The front half of a tilting camera housing; a rear half closes it on the plane through the tilt axis. Distances in mm from that axis and from the housing's middle.

- Camera: 8 × 8 block, 0.8 to 3.8 ahead of the axis; lens 6.4 across, reaching 7.4 ahead. A foam pad pushes it forward.
- Trim ring: 11.8 across, its back 6.7 ahead, glued in at any angle; up to 0.5 of moulding gate may stand on its back, 4.2 from its centre.
- Pivots: square spigots 3.4 × 3.4, 1.6 long, one gripped at each end between the halves; 15 mN m passes through.
- Two 1.4 × 5 screws from behind, at 5.8 right and 3.4 up, seen from the front, and diagonally opposite; tips 3.4 ahead.
- Surroundings: side walls 19.4 apart. At the right end, seen from the front, the tilt gear on the pivot and the pinion that drives it start 9.15 from the middle. Wall edges lie 7.4 behind the axis from 8 above it, and 7.3 behind it from 6.5 below it. The housing turns freely 90° up and down, then must stop against them.
- 60,000 a year.

Camera, lens and trim ring all lie along the line of sight, so the half is drawn that way in ABS, with walls of 1.15 mm, down to 0.95 mm in the rim round the trim ring and 0.3 mm outside the small notch there. It is injection moulded, with the gate on the rim under the drum.

A half drum of 7.7 mm radius and 18 mm length leaves 0.7 mm to each side wall, and 0.15 mm to the gear and pinion. From it a round snout reaches 8.8 mm ahead and narrows to 7 mm radius. At 90° it passes the wall edges with at least 0.2 mm of room. Some 2° further it touches, which makes it the end stop in both directions.

Inside, a wall with a 6.5 mm bore centres the lens, and ledges above and below stop the camera block 3.8 mm ahead of the axis. The trim ring's seat has a round well, 10 mm across and 0.5 mm deep, which takes the gate remnant at any angle.

Half-square notches grip the spigots. Tongues reach 1 mm past the joint to align the rear half. Two bosses take the screws, with pilots 4 mm deep.

CAD program (build123d, mm):

```python
"""Pod front."""

import math
from build123d import *

CUT = Mode.SUBTRACT
DRAFT = 0.75
SLOPE = math.tan(math.radians(DRAFT))
SHUT_OFF = 4  # the lean of edges along which the halves of a mould slide shut on each other
SKIN = 1.15
GATE_SINK = 0.5  # room for what is left of a gate on a piece that is glued into a close seat
POD_R, POD_HALF, POD_EDGE_R = 7.7, 9, 2
SNOUT_LENGTH, SNOUT_R, SNOUT_ROOT_R = 8.8, 7, 7.4
BEZEL_R = 5.9
BEZEL_DEPTH = 2.1
BEZEL_NOTCH_ANGLE, BEZEL_NOTCH = 30, (1.2, 0.7)
GATE_WELL_R = 5
SPIGOT = 3.4
SPIGOT_LENGTH = 1.6
POD_SCREWS = [(5.8, 3.4), (-5.8, -3.4)]
CAMERA = (8, 3)
CAMERA_BACK = -0.8
LENS_D = 6.4
SMALL_PILOT_D, SMALL_CLEAR_D = 1.1, 1.6


def peg(d, z0, z1, x=0, y=0):
    """A drafted round: d across at z0, narrowing toward z1."""
    return Solid.make_cone(d / 2, d / 2 - SLOPE * abs(z1 - z0), abs(z1 - z0), Plane((x, y, z0), z_dir=(0, 0, z1 - z0)))


def pad(x0, x1, y0, y1, z0, z1, r=0, draft=DRAFT):
    """A drafted block with corners of radius r: full size at z0, narrowing toward z1."""
    outline = Face.make_rect(abs(x1 - x0), abs(y1 - y0), Plane(((x0 + x1) / 2, (y0 + y1) / 2, z0), x_dir=(1, 0, 0), z_dir=(0, 0, z1 - z0)))
    return Solid.extrude_taper(outline.fillet_2d(r, outline.vertices()) if r else outline, (0, 0, z1 - z0), draft)


def turned(points, angle=360):
    """The outline (r, z) revolved about z, evenly to both sides of +x."""
    outline = Face(Wire.make_polygon([(r, 0, z) for r, z in points]))
    return Solid.revolve(outline if angle == 360 else outline.rotate(Axis.Z, -angle / 2), angle, Axis.Z)


def both_sides(shape):
    return [shape, shape.mirror(Plane.YZ)]


def pod_half(way, wall=0):
    """Half of the camera drum, wall inside the skin: way -1 is the front, 1 the rear."""
    with BuildPart() as half:
        Cylinder(POD_R - wall, 2 * POD_HALF + 2, rotation=(0, 90, 0))
        add(pad(wall - POD_HALF, POD_HALF - wall, -POD_R - 2, POD_R + 2, 0, -way * (POD_R + 1)).rotate(Axis.X, 90), mode=Mode.INTERSECT)
        fillet([e for e in half.edges() if abs((e @ 0.5).Y) > 1 and abs((e @ 0.5).X) > 1], POD_EDGE_R - wall)
    return half.part


def lengthwise(shape):
    """A shape drawn along z, laid along +y; its y becomes -z."""
    return shape.rotate(Axis.X, -90)


def pod_openings(way):
    """Notches for the square spigots; the lens bore in the front half, the screw holes and the lead's slot in the rear one."""
    notches = both_sides(pad(POD_HALF - SPIGOT_LENGTH - 0.1, POD_HALF + 1, -SPIGOT / 2, SPIGOT / 2, 0, way * SPIGOT / 2))
    if way < 0:
        return [lengthwise(s) for s in (*notches, peg(LENS_D + 0.15, BEZEL_DEPTH + GATE_SINK + SKIN + 0.2 - SNOUT_LENGTH, -SNOUT_LENGTH))]
    return [lengthwise(s) for s in (*notches, pad(-POD_HALF - 1, 3.2 - POD_HALF, -1.1, 1.1, 0, 5.4, draft=SHUT_OFF), *(peg(SMALL_CLEAR_D, -1, 3, x, -z) for x, z in POD_SCREWS))]


with BuildPart() as pod:
    add(pod_half(-1))
    snout = Solid.make_cone(SNOUT_ROOT_R, SNOUT_R, SNOUT_LENGTH - 0.5, Plane.XZ.offset(0.5))
    add(snout)
    root = [e for e in pod.edges() if e.geom_type == GeomType.BSPLINE and SNOUT_R < math.hypot((e @ 0.3).X, (e @ 0.3).Z) < SNOUT_ROOT_R
            and abs(math.hypot((e @ 0.3).X, (e @ 0.3).Z) - SNOUT_ROOT_R - ((e @ 0.3).Y + 0.5) * (SNOUT_ROOT_R - SNOUT_R) / (SNOUT_LENGTH - 0.5)) < 0.01]
    fillet(root, 0.8)
    fillet(pod.edges().sort_by(Axis.Y)[0], 0.5)
    add(pod_half(-1, SKIN), mode=CUT)
    # Wall behind the bezel
    seat = BEZEL_DEPTH - SNOUT_LENGTH
    back = seat + GATE_SINK + SKIN
    add(lengthwise(turned([(0, 0), (SNOUT_ROOT_R - 1.1, 0), (SNOUT_ROOT_R - 1.3, back), (0, back)])), mode=CUT)
    add(lengthwise(peg(2 * SNOUT_R - 0.6, seat, back)))
    # Ledges for the camera, locating tongues, screw bosses and the bezel's seat
    flat, ledge, inside = CAMERA[0] / 2, CAMERA_BACK - CAMERA[1], POD_R - SKIN
    with BuildSketch(Plane.YZ):
        Polygon((back - 0.5, LENS_D / 2 + 0.25), (ledge, LENS_D / 2 + 0.28), (ledge, flat + 0.01), (-1.2, flat + 0.05), (-0.4, flat + 0.7), (1, flat + 1.4), (1, inside - 0.35),
                (0, inside - 0.05), (0, inside + 0.3), (back - 0.5, SNOUT_R - 0.5), align=None)
        mirror(about=Plane.XZ)
    extrude(amount=0.65, both=True, taper=DRAFT)
    for x, z in POD_SCREWS:
        add(lengthwise(peg(3.4, -8, 0, x, -z)) & pod_half(-1, 0.4))
        add(lengthwise(peg(SMALL_PILOT_D + 0.03, 0, -4, x, -z)), mode=CUT)
    add(lengthwise(peg(2 * BEZEL_R + 0.34, -SNOUT_LENGTH - 0.5, seat)), mode=CUT)
    # A round well takes what is left of the bezel's gate, however the bezel is turned
    add(lengthwise(peg(2 * GATE_WELL_R, seat - 0.1, seat + GATE_SINK)), mode=CUT)
    # Notch in the rim beside the bezel
    width, depth = BEZEL_NOTCH
    add(lengthwise(pad(BEZEL_R - 0.5, SNOUT_R - 0.3, -width / 2, width / 2, -SNOUT_LENGTH - 0.5, depth - SNOUT_LENGTH).rotate(Axis.Z, -BEZEL_NOTCH_ANGLE)), mode=CUT)
    # Bore for the lens, and the notches of the spigots
    add(pod_openings(-1), mode=CUT)

result = pod.part
```
